Hollow uprights on a benchtop robot end in open cells and a cable duct of 42 x 22 mm, and each end needs closing against dust and fingers, top and bottom alike. The upright's section is 30 mm thick and 100 mm wide, with a 1.5 mm cover sheet, 97 mm wide, on its outer face that ends flush with it; from the inner face and the middle of the width, M3 threads stand 17 mm out and 25 mm to each side. Hands and cloths pass over the top, so nothing should stand up from it, and there is little height to spare below: the top of a rubber foot, already fitted, lies 3 mm under the upright and reaches 3 mm in past its inner face, so the piece must stay within 3 mm; 600 are used a year.

One flat plate fits all four ends, since both its outline and its holes are symmetric about the middle of the width.

It measures 31.5 x 100 mm, so it also covers the edge of the outer sheet. The two outer corners have a 1.5 mm radius where hands pass; those against the inner face have 1 mm. Outer rounds of 3 mm would leave the sheet's square corners standing out by 0.35 mm, where they can catch a hand or a cloth; 1.5 mm just covers them.

Flush screws set the thickness. An M3 countersink takes about 1.7 mm, and a 3 mm plate leaves 1.3 mm under it to clamp. This also just fills the 3 mm allowed below. The coat adds some 0.15 mm, by which the foot's rubber gives; the lower cap slides in over the foot from outside, since the foot bars its way straight up.

The blank is laser cut from 5052 sheet, drilled and countersunk in a jig, tumbled to take off the sharp edges, and powder coated.

The model, in FreeCAD:

```python
"""Column cap."""

import FreeCAD as App
import Part
from FreeCAD import Vector

Z = Vector(0, 0, 1)

CLEARANCE = {3: 3.4, 4: 4.5, 5: 5.5, 6: 6.6, 8: 9.0}
COUNTERSINK = 2.24  # ISO 10642: head diameter over thread diameter
SHEET = 1.5
COLUMN_D = 100
COLUMN_T = 30
COLUMN_CAP_T = 3
COLUMN_CAP_R = 1.5  # just covers the square corners of the outer sheet, which is 97 wide
COLUMN_RIB = 25
COLUMN_CAP_SCREWS = [Vector(17, -COLUMN_RIB, 0), Vector(17, COLUMN_RIB, 0)]


def moved(points, by):
    return [p + by for p in points]


def holes(shape, d, points, face, depth):
    """Holes into the face that looks that way."""
    return shape.cut([Part.makeCylinder(d / 2, depth, p, -face) for p in points])


def chamfered(shape, d, points, face, depth, across):
    """Holes whose mouths open at 90 degrees to this diameter."""
    shape = holes(shape, d, points, face, depth)
    return shape.cut([Part.makeCone(across / 2, d / 2 - 0.2, (across - d) / 2 + 0.2, p, -face) for p in points])


def countersunk(shape, m, points, face, depth):
    return chamfered(shape, CLEARANCE[m], points, face, depth, COUNTERSINK * m)


def upright_edges(shape, x):
    """The edges along Z at this x."""
    return [
        e for e in shape.Edges
        if abs(e.CenterOfMass.x - x) < 1e-4 and e.BoundBox.ZLength > COLUMN_CAP_T / 2
    ]


cap = Part.makeBox(COLUMN_T + SHEET, COLUMN_D, COLUMN_CAP_T, Vector(0, -COLUMN_D / 2, 0))
cap = cap.makeFillet(1, upright_edges(cap, 0))
cap = cap.makeFillet(COLUMN_CAP_R, upright_edges(cap, COLUMN_T + SHEET))
cap = countersunk(cap, 3, moved(COLUMN_CAP_SCREWS, Z * COLUMN_CAP_T), Z, COLUMN_CAP_T)

result = cap
Part.show(result)
```
